- **Purpose:** holds the left ends of four 18650 cells in a rover, and insulates them. A partner holds the right ends.
- **Datum:** middle of the wheel axle; x to the right, y aft, z up. Left and right are as seen from the front.
- **Cells:** 18.4 × 65 mm, along x, ends at x = ±32.5. Centres at y = 49.4 and 69, z = -16.8 and 2.8. The front lower and rear upper cells have their 1.2 mm buttons on this side. Neutral silicone fills the play round the cells.
- **Straps:** 8 mm wide, 0.2 mm thick, welded across the ends afterwards. They may carry no load.
- **Rear crossmember:** top at z = 15, y = 80 to 88; M3 thread at x = -24, y = 84.
- **Floor plate:** top at z = -19, 2 mm thick; 3.2 mm hole at x = -27, y = 35.3.
- **Electronics plate:** underside at z = 19.
- **Protection board:** underside at z = 15; hole at x = -27, y = 59.2, for a 2.2 mm tapping screw.
- **Load:** half of 184 g, at about 60 g in a fall: 54 N.
- **Yearly:** 3.

The holder has to insulate, and to reach three neighbours at different heights. Sintered PA12 does both in one piece, without a mould for three a year.

A block 40.8 mm square takes the last 9 mm of each cell in bores of 18.7 mm. At the two button ends a ring with an 8 mm hole bears on the can's shoulder. It keeps the cell from pushing on its strap, and covers the can's rim, which a strap could otherwise short. A 9 mm wide channel in the outer face sinks the straps.

One screw is enough. A lug lies on the crossmember, with a metal sleeve through its 2.5 mm thickness. In front, a toe drops a 2.8 mm peg into the floor plate. A post ends 0.3 mm under the electronics plate, so the toe can't lift in a fall. A boss 1.6 mm high carries the protection board clear of the block.

CAD program (CadQuery, mm):

```python
"""Left cell holder."""

import cadquery as cq

PLAY = 0.3                   # round a printed piece
SLIP = 0.5                   # twice the lead-in of the cells' bores
PAD_T = 2.5
LIMITER_D = 4.5
FRAME_H = 38
FRAME_REAR = 80
CROSS_T = 8
CROSS_H = 30
FLOOR_T = 2
CELL_D, CELL_L, CELL_PITCH = 18.4, 65, 19.6      # 18650
CELL_BORE = CELL_D + PLAY
PACK_Y, PACK_Z, HOLDER_W, HOLDER_L, HOLDER_END = 59.2, -7, 40.8, 9, 1.2
BUTTON_L, BUTTON_HOLE = 1.2, 8               # a ring in the holder bears on each can's shoulder, and covers its rim
CELL_WAYS = (-1, 1, -1, 1)                   # where the buttons point
STRAP_W = 8
LUG_X, LUG_W = 24, 8
TOE_X, TOE_Y, TOE_W, TOE_T, PEG_D = 27, 35.3, 7, 3, 2.8
GUARD_BOSS = 1.6


def corners(width, height):
    return [(i * width / 2, j * height / 2) for i, j in ((-1, -1), (1, -1), (1, 1), (-1, 1))]


def block(at, length, width, height):
    """A box that stands on the given place, centred in x, and runs back from it in y."""
    return cq.Workplane("XY", origin=at).box(length, width, height, centered=(True, False, False))


def rounded_square(x, width, depth, radius):
    """A square on the pack's axis, from x outwards."""
    return (
        cq.Workplane("YZ", origin=(x, PACK_Y, PACK_Z))
        .rect(width, width)
        .extrude(depth)
        .edges("|X")
        .fillet(radius)
    )


CELLS = [(PACK_Y + y, PACK_Z + z) for y, z in corners(CELL_PITCH, CELL_PITCH)]
PACK_TOP = PACK_Z + HOLDER_W / 2
GUARD_Z = PACK_TOP + GUARD_BOSS


def cell_holder(side):
    """Takes the ends of four 18650 cells; a lug lies on the rear crossmember, a toe is pegged into the floor plate,
    and a post under the electronics plate keeps the toe from lifting. Drawn on the right, with the rings of the given side: -1 is left, 1 is right. The left holder is then mirrored into its place."""
    end, front = CELL_L / 2, PACK_Y - HOLDER_W / 2
    inner = end - HOLDER_L
    toe_l = front + 1 - TOE_Y + 2.5
    floor = -FRAME_H / 2

    holder = (
        rounded_square(inner, HOLDER_W, HOLDER_L + HOLDER_END, 4)
        .union(block((LUG_X, FRAME_REAR - 6, CROSS_H / 2), LUG_W, CROSS_T + 6, PAD_T))
        .union(block((LUG_X, FRAME_REAR - 6, PACK_TOP - 2),
                     LUG_W, front + HOLDER_W - FRAME_REAR + 6, CROSS_H / 2 - PACK_TOP + 2))
        .union(block((TOE_X, front + 2, PACK_TOP - 1), TOE_W, 4, FRAME_H / 2 - PLAY - PACK_TOP + 1))
        .union(cq.Workplane("XY", origin=(TOE_X, PACK_Y, PACK_TOP)).circle(3).extrude(GUARD_BOSS))
        .union(block((TOE_X, front + 1 - toe_l, floor), TOE_W, toe_l, TOE_T))
        .union(cq.Workplane("XY", origin=(TOE_X, TOE_Y, floor)).circle(PEG_D / 2).extrude(-FLOOR_T))
        .union(cq.Workplane(obj=cq.Solid.makeCone(
            PEG_D / 2, PEG_D / 2 - 0.5, 0.8,
            cq.Vector(TOE_X, TOE_Y, floor - FLOOR_T), cq.Vector(0, 0, -1))))
    )

    for (y, z), button in zip(CELLS, CELL_WAYS):
        mouth = cq.Workplane("YZ", origin=(inner, y, z))
        depth = HOLDER_L - (BUTTON_L if button == side else 0)
        lead = cq.Solid.makeCone(
            CELL_BORE / 2 + SLIP / 2, CELL_BORE / 2, SLIP / 2,
            cq.Vector(inner, y, z), cq.Vector(1, 0, 0))
        holder = (
            holder
            .cut(mouth.circle(CELL_BORE / 2).extrude(depth))
            .cut(cq.Workplane(obj=lead))
            .cut(mouth.circle(BUTTON_HOLE / 2).extrude(HOLDER_L))
        )

    straps = rounded_square(end, CELL_PITCH + STRAP_W + 1, HOLDER_END, 1).cut(
        rounded_square(end, CELL_PITCH - STRAP_W - 1, HOLDER_END, 1))
    limiter = (
        cq.Workplane("XY", origin=(LUG_X, FRAME_REAR + CROSS_T / 2, CROSS_H / 2 + PAD_T))
        .circle(LIMITER_D / 2)
        .extrude(-PAD_T)
    )
    guard_screw = cq.Workplane("XY", origin=(TOE_X, PACK_Y, GUARD_Z)).circle(1.7 / 2).extrude(-6.2)
    return holder.cut(straps).cut(limiter).cut(guard_screw)


result = cell_holder(-1).mirror("YZ")
```
